- The visible rim of a toy's drive wheel; it joins tyre and axle.
- Zero is the wheel's inner plane, measured outward along the axle, in mm.
- Axle: 3 mm steel, ending at 13.2, knurled from 6 to 12.2. It is pushed in from the inner side and must not show.
- Tyre: soft, 17 wide and 52 outside. Its bore is 38 unstretched, opening to 42.2 from 15.2 outward. It must be stretched by 2 to 3% to grip.
- The toy's side wall stands at -2.5.
- Torque: 0.022 N m in use, 0.11 N m stalled. Each wheel carries up to 5 N, plus drops from a child's hands.
- Should look like a bright metal wheel, on either side of the toy.
- 200,000 a year, two per toy.

ABS moulds a crisp rim and takes silver paint, which gives the metal look at this volume. The hub is round, so one mould serves both sides.

The tyre's seat is 39 mm across and stretches the 38 mm bore by about 2.5%. A 42 mm flange at the outer edge stops the tyre from creeping off outward.

A slim central boss holds the axle in a 2.97 mm bore from 5.8 to 13.2, where the axle's end bottoms. A stalled wheel puts 0.11 N m / 1.5 mm = 73 N round the knurl; over its 6.2 mm length that is 1.3 MPa. Toward its mouth the bore opens to 3.2 mm, to lead the axle in. A closed cap hides the axle's end.

Boss and seat are joined by a thin dished web at the outer face, so the part is open to the inside and draws along its axis. Ten small holes and five dimples decorate it.

CAD program (CadQuery, mm):

```python
"""Wheel hub."""

import cadquery as cq

PIN = 3
PIN_TIGHT = 2.97
WHEEL_W = 17
HUB_FACE = 42
HUB_SEAT = 39

holes = 10
wheel = (
    cq.Workplane("XZ")
    .polyline([
        (PIN / 2 + 0.4, -0.5), (3, -0.5), (3.3, 13.5), (12, 13.5), (HUB_SEAT / 2 - 2, 14.6), (HUB_SEAT / 2 - 1.8, 0.5), (HUB_SEAT / 2, 0.5),
        (HUB_SEAT / 2 + 0.15, 15.2), (HUB_FACE / 2, 15.2), (HUB_FACE / 2 - 0.05, WHEEL_W), (18.5, WHEEL_W), (12, 15.4), (4.6, 15.4), (4, WHEEL_W),
        (2, WHEEL_W), (1.8, 15.6), (0, 15.6), (0, 13.2), (PIN_TIGHT / 2, 13.2), (PIN_TIGHT / 2, 5.8), (PIN / 2 + 0.05, 5.5), (PIN / 2 + 0.12, 0),
    ])
    .close()
    .revolve(360, (0, 0, 0), (0, 1, 0))
)
wheel = wheel.cut(
    cq.Workplane("XY", origin=(0, 0, 12.5))
    .polarArray(15.3, 0, 360, holes)
    .circle(1.1)
    .extrude(5)
)
wheel = wheel.cut(
    cq.Workplane("XY", origin=(0, 0, 14.7))
    .polarArray(7.5, 0, 360, holes // 2)
    .circle(1)
    .extrude(1.4)
)

result = wheel
```
